- To be covered: the 15 kV igniter on the left side of a mask aligner's lamp house, to keep hands off it.
- Datum: the lamp house's side wall, the igniter's rear face and its underside.
- Igniter: stands out 62 mm from the wall, reaches 158 mm forward and is 160 mm high. On top, a tower stands out 20 mm and reaches 175 mm high. Its closed aluminium case is earthed through one of the plugs.
- Its rear face has two M4 threads, 30 mm from the wall, at heights of 50 and 120 mm.
- Three cable plugs enter from below. Together they take up 11 to 57 mm from the wall and 14 to 125 mm forward.
- The cover should come off sideways with the plugs left in.
- Load: only hands and knocks. The lamp house beside it gets warm.
- Quantity: 50 a year.

Five sides need covering, and the sixth is the lamp house itself. I fold an open box from 2 mm 5052 sheet, which bends well, and powder-coat it. Laser and press brake need no special tool for 50 a year.

The box is 168 x 182 mm and 67.5 mm deep. Its open edge ends 0.5 mm from the lamp house, so it does not rub on it. Inside, it clears the igniter by 4 mm at the side and 6 mm in front, and the tower by 1 mm. The folded walls meet at the corners with 0.3 mm between them, which needs no weld.

The bottom has a notch 119 mm long and 57.5 mm deep for the plugs. It is open toward the lamp house, so the cover slides off sideways past them. Beside the plugs it leaves up to 36 x 65 mm open, so fingers still reach the igniter's underside there. They meet only its earthed case, and the 2 mm between it and the sheet let them no further.

The rear wall lies flat on the igniter, where two M4 screws hold the cover.

Powder coat insulates, so coated all over the cover would have no sure earth, and a fault in the igniter could make it live. I therefore have a 10 mm circle round the upper screw hole masked before coating, on the outside. That screw gets a toothed washer, 8 mm across, under its head. The washer bites into the bare sheet, and the screw earths the cover through the igniter's case.

CAD program (OpenSCAD, mm):

```openscad
// Igniter cover. x runs toward the lamp house, y to the rear and z up.
// The origin is in the middle of the cover's depth and length, at its underside. From there the lamp house's
// side wall is at x = 34.25, the igniter's rear face at y = 82 and the igniter's underside at z = 4.

$fn = 96;
eps = 0.01;

SIDES = [-1, 1];
CLEARANCE = 4.5;  // for M4
SHEET = 2;

// The room that the cover takes in the machine: [from, to] along each axis. In these numbers the lamp house's
// side wall is at x = -70, the igniter's rear face at y = 756 and the igniter's underside at z = 1820.
LAMP_HOUSE_X0 = -70;
IGNITER_COVER = [[-138, LAMP_HOUSE_X0 - 0.5], [590, 758], [1816, 1998]];
IGNITER_Y1 = IGNITER_COVER.y[1] - SHEET;
IGNITER_COVER_HOLES = [for (z = [1870, 1940]) [-100, IGNITER_Y1, z]];
PLUG_NOTCH = [
    [IGNITER_COVER.x[0] + 10, IGNITER_COVER.x[1]],
    [625, 744],
    [IGNITER_COVER.z[0], IGNITER_COVER.z[0] + SHEET]
];

function size(span) = [for (a = span) a[1] - a[0]];
function middle(span) = [for (a = span) (a[0] + a[1]) / 2];

// An upright outline on y = 0 with its two lower corners rounded.
module trough(width, height, radius) {
    hull() {
        for (side = SIDES)
            translate([side * (width / 2 - radius), radius]) circle(radius);
        translate([-width / 2, height - 1]) square([width, 1]);
    }
}

// Sheet bent up at both sides, running along y; the inside radius is its thickness.
module fold(width, height, length) {
    rotate([90, 0, 0])
        linear_extrude(length, center = true)
            difference() {
                trough(width, height, 2 * SHEET);
                translate([0, SHEET]) trough(width - 2 * SHEET, height, SHEET);
            }
}

// A sheet on z = 0 with its edges folded up and its corners closed.
module pan(length, width, height) {
    x = length / 2;
    y = width / 2;
    bend = 2 * SHEET;
    end = x - SHEET - 0.3;
    wall = height - bend - 1;

    fold(length, height, width - 2 * (bend + 1));
    rotate([0, 0, 90]) fold(width, height, length - 2 * (bend + 1));
    for (side = SIDES) {
        translate([side * (x - SHEET / 2), 0, bend + 1 + wall / 2])
            cube([SHEET, width, wall], center = true);
        translate([0, side * (y - SHEET / 2), bend + 1 + wall / 2])
            cube([2 * end, SHEET, wall], center = true);
    }
}

module igniter_cover() {
    c = IGNITER_COVER;
    s = size(c);
    m = middle(c);
    notch = size(PLUG_NOTCH);

    // From the machine's numbers to the cover's own origin
    translate([-m.x, -m.y, -c.z[0]])
        difference() {
            translate([c.x[0], m.y, m.z])
                rotate([90, 0, 90]) pan(s.y, s.z, s.x);

            // Plug notch, open at the cover's edge
            translate([PLUG_NOTCH.x[0], PLUG_NOTCH.y[0], PLUG_NOTCH.z[0] - eps])
                cube([notch.x + eps, notch.y, notch.z + 2 * eps]);

            // Clearance holes for the screws. Round the upper one a 10 mm circle
            // stays free of powder coat on the outside, for the earthing washer.
            for (point = IGNITER_COVER_HOLES)
                translate([point.x, point.y - eps, point.z])
                    rotate([-90, 0, 0]) cylinder(d = CLEARANCE, h = SHEET + 2 * eps);
        }
}

igniter_cover();
```
